Needed: 20,000 caps a year that clamp the front bearing of a servo motor and hold its shaft seal. Positions are from the motor's flange face, z = 0, rising into the motor.

- The bearing's outer ring, 35 mm, has its front face at z = 6 in a 35 mm bore.
- In front of that bore is a recess of 46 mm, its floor at z = 2.7, with three M2 threads, 5 deep, on radius 20.6 at 30, 150 and 270°.
- The shaft is 15 mm and turns at up to 5,000 rpm. A circlip on it, at z = 5 to 6, sweeps a radius of 11.
- Lip seal 15 x 30 x 5, with gearbox oil in front.
- O-ring 33 x 1 toward the housing.
- Nothing may stand past z = -3, where the machine begins.
- The bearing pushes outward with up to 124 N. The place reaches 95 °C.

The cap must press on the bearing, centre a seal and stay within the pilot's height. It is die-cast in A380. Then its inner side is turned in one holding, so the spigot, the seal's seat and the shaft hole share one axis.

The spigot is 34.96 mm across and reaches z = 6. The rim's back is at z = 2.5, 0.2 mm clear of the recess floor, so the screws load the bearing and not the rim. Three M2 screws at 0.12 N m give about 0.12/(0.2 · 0.002) = 300 N each, well above the 124 N push.

The seal sits in a 30 mm bore from z = -0.6. Its room stands forward as a boss to z = -2, which keeps the seal 0.6 mm clear of the circlip. The shaft hole is 15.6 mm, 0.3 mm a side. The O-ring's groove is cut 0.8 mm deep in the spigot, with 1.7 mm of metal left to the seal's bore.

The part in FreeCAD (millimetres):

```python
"""Bearing cap."""

import math
import FreeCAD as App
import Part
from FreeCAD import Vector

STOCK = 0.5  # on cast faces that are machined
EDGE = 0.3
CLEAR = {2: 2.4, 2.5: 2.9, 3: 3.4}
SPIGOT_PLAY = 0.04
GROOVE_AT = 0.7
GROOVE_W = 1.4
GROOVE_DEEP = 0.8
FRONT_BEARING = (15, 35, 11, 21.4)
FRONT_BEARING_Z = 6
CAP_D = 45.6
CAP_T = 2.5
CAP_BOSS_D = 36.5
CAP_BOSS_H = 2
CAP_RING_D = 30
CAP_RING_STEP = 0.2
CAP_HOLE = 15.6
CAP_SCREW_R = 20.6
CAP_ANGLES = (30, 150, 270)
SEAL_D = 30
SEAL_Z = -0.6
CAP_SPIGOT_R = (FRONT_BEARING[1] - SPIGOT_PLAY) / 2


def polar(radius, angle):
    return radius * math.cos(math.radians(angle)), radius * math.sin(math.radians(angle))


def turned(points):
    """The solid turned about Z from a closed profile of (radius, z) points."""
    corners = [Vector(r, 0, z) for r, z in points]
    face = Part.Face(Part.makePolygon(corners + corners[:1]))
    return face.revolve(Vector(0, 0, 0), Vector(0, 0, 1), 360)


face = CAP_RING_STEP - CAP_BOSS_H
boss_r = CAP_BOSS_D / 2 - 0.2
rim_r = CAP_D / 2 - 0.1 * STOCK / (CAP_T + STOCK)  # the cast rim's draft, cut off at CAP_T
groove_r = FRONT_BEARING[1] / 2 - GROOVE_DEEP
groove_z = CAP_T + GROOVE_AT

cap = turned([
    # front face and boss
    (CAP_HOLE / 2, face),
    (CAP_RING_D / 2, face),
    (CAP_RING_D / 2 + CAP_RING_STEP, -CAP_BOSS_H),
    (boss_r, -CAP_BOSS_H),
    (CAP_BOSS_D / 2, 0),
    # flange
    (CAP_D / 2 - 0.1, 0),
    (rim_r, CAP_T),
    # spigot and its groove
    (CAP_SPIGOT_R, CAP_T),
    (CAP_SPIGOT_R, groove_z),
    (groove_r, groove_z),
    (groove_r, groove_z + GROOVE_W),
    (CAP_SPIGOT_R, groove_z + GROOVE_W),
    (CAP_SPIGOT_R, FRONT_BEARING_Z - EDGE),
    (CAP_SPIGOT_R - EDGE, FRONT_BEARING_Z),
    # seal bore
    (SEAL_D / 2 + EDGE, FRONT_BEARING_Z),
    (SEAL_D / 2, FRONT_BEARING_Z - 1),
    (SEAL_D / 2, SEAL_Z),
    (CAP_HOLE / 2, SEAL_Z),
])

boss_edge = [e for e in cap.Edges
             if isinstance(e.Curve, Part.Circle)
             and abs(e.Curve.Radius - boss_r) < 1e-4
             and abs(e.Curve.Center.z + CAP_BOSS_H) < 1e-4]
cap = cap.makeFillet(0.8, boss_edge)

holes = [Part.makeCylinder(CLEAR[2] / 2, CAP_T + 2, Vector(*polar(CAP_SCREW_R, a), -1))
         for a in CAP_ANGLES]
result = cap.cut(holes)
Part.show(result)
```
